A plate runs along the arm of a lathe loader and carries the gripping head. Positions are in mm, along and up from the centre of the lower rear guide block.

- Back face: guide blocks, 34 mm high, at (0, 0), (100, 0), (0, 75) and (100, 75). Each has four M4 threads on a 26 mm square. The lower row is pushed against an edge at height -17.
- Back face: a belt clamp with four M4 threads, 10 mm round (-6, 37.5) in a diamond. It pulls with up to 540 N.
- Front face: the wrist's plate, by M5 screws at 133 and 167 along, at heights -7.5, 32.5 and 72.5, and 8 mm dowels at (150, 0.5) and (150, 64.5).
- Front face: a shelf, M5 at 0 and 28 along, heights -14.5 and 10.5; a junction box, M3 at (48, 54.5) and (48, 78.5).
- It works in the lathe, in coolant and chips, with 3 kg in the jaws, at 2 m/s.
- Yearly need: 120.

All screws come from the front here, and the shelf lies over the heads of one guide block, so those mustn't stand proud. At 12 mm thick, the M4 heads for blocks and clamp sink 4.5 mm into the front and leave 7.5 mm under them. The threads for wrist, shelf and junction box are cut right through, so they can be blown free of chips.

The plate is 199 mm long and 119 mm high. It runs past the front blocks to take the wrist's two columns of screws, and 2.5 mm past the upper blocks. At 117 mm it would just cover them, but the sunk heads of their top screws would leave a wall of only 0.5 mm at the top edge, which would tear in milling. At 119 mm the wall is 2.5 mm.

Along the bottom of the back a strip 2 mm high is left standing. Its edge at height -17 lines up the lower blocks, and the upper ones follow their rail. The two lower threads for the shelf just touch this edge, and a tap run through them would score it, so the edge is finish-milled only after they're tapped.

It's milled from 6061 plate to keep a fast mass low, and anodised for the coolant. The dowels are pressed in here, so a wrist can be changed without being aligned again.

CAD program (OpenSCAD, mm):

```openscad
// Carriage plate. x runs from the front face to the back, y along from the rear end, z up from the bottom edge; the brief's datum is at y = 23, z = 24.5.

$fn = 48;
eps = 0.01;

CLEARANCE = 4.5;  // M4
COUNTERBORE = 8;
LAND = 2;  // height of the datum edges that rails and guide blocks are pushed against
DOWEL_FIT = 0.02;  // a dowel is so tight in one piece and so free in the other

// linear guide EGH15CA
EG15_WIDTH = 34;
EG15_HOLES = [26, 26];

ARM_Z = 827;
Z_GAUGE = 37.5;
CARRIAGE_BLOCK_Y = [-474, -374];
CLAMP_Y = -480;
DIAMOND = 10;
CARRIAGE_T = 12;
CARRIAGE_Y = [-497, -298];
CARRIAGE_Z = [765, 884];  // the top edge leaves a 2.5 mm wall over the upper blocks' sunk heads
WRIST_Y = -324;
JUNCTION_AT = [-426, 856];
GRIP = 7.5;

function both(offset, about = 0) = [about - offset, about + offset];

// Places of the joints, as [y, z] on the machine
CARRIAGE_BLOCK_SCREWS = [
    for (y = CARRIAGE_BLOCK_Y, z = both(Z_GAUGE, ARM_Z))
        for (hy = both(EG15_HOLES[0] / 2, y), hz = both(EG15_HOLES[1] / 2, z)) [hy, hz]
];
CLAMP_SCREWS = [
    for (p = [[-DIAMOND, 0], [DIAMOND, 0], [0, -DIAMOND], [0, DIAMOND]]) [CLAMP_Y, ARM_Z] + p
];
WRIST_PLATE_SCREWS = [for (y = both(17, WRIST_Y), z = [782, 822, 862]) [y, z]];
SHELF_SCREWS = [for (y = [-474, -446], z = [775, 800]) [y, z]];
JUNCTION_SCREWS = [for (z = both(12)) JUNCTION_AT + [0, z]];
WRIST_PLATE_DOWELS = [for (z = [790, 854]) [WRIST_Y, z]];

// A circle at each place, with flats toward the plate's edges.
module holes(d, places) {
    for (p = places)
        translate([p[0] - CARRIAGE_Y[0], p[1] - CARRIAGE_Z[0]])
            rotate(180 / $fn)
                circle(d = d);
}

module plate_profile() {
    difference() {
        square([CARRIAGE_Y[1] - CARRIAGE_Y[0], CARRIAGE_Z[1] - CARRIAGE_Z[0]]);

        // dowel seats
        holes(8 - DOWEL_FIT, WRIST_PLATE_DOWELS);

        // clearance holes
        holes(CLEARANCE, CARRIAGE_BLOCK_SCREWS);
        holes(CLEARANCE, CLAMP_SCREWS);

        // tapped holes
        holes(5, WRIST_PLATE_SCREWS);
        holes(5, SHELF_SCREWS);
        holes(3, JUNCTION_SCREWS);
    }
}

// The profiles lie in y and z, and are extruded along x.
rotate([90, 0, 90]) {
    difference() {
        linear_extrude(CARRIAGE_T)
            plate_profile();

        // counterbores from the front face
        translate([0, 0, -eps])
            linear_extrude(CARRIAGE_T - GRIP + eps) {
                holes(COUNTERBORE, CARRIAGE_BLOCK_SCREWS);
                holes(COUNTERBORE, CLAMP_SCREWS);
            }
    }

    // the land's edge is finish-milled after the shelf's threads are tapped, as the lower two touch it
    cube([CARRIAGE_Y[1] - CARRIAGE_Y[0], ARM_Z - Z_GAUGE - EG15_WIDTH / 2 - CARRIAGE_Z[0], CARRIAGE_T + LAND]);
}
```
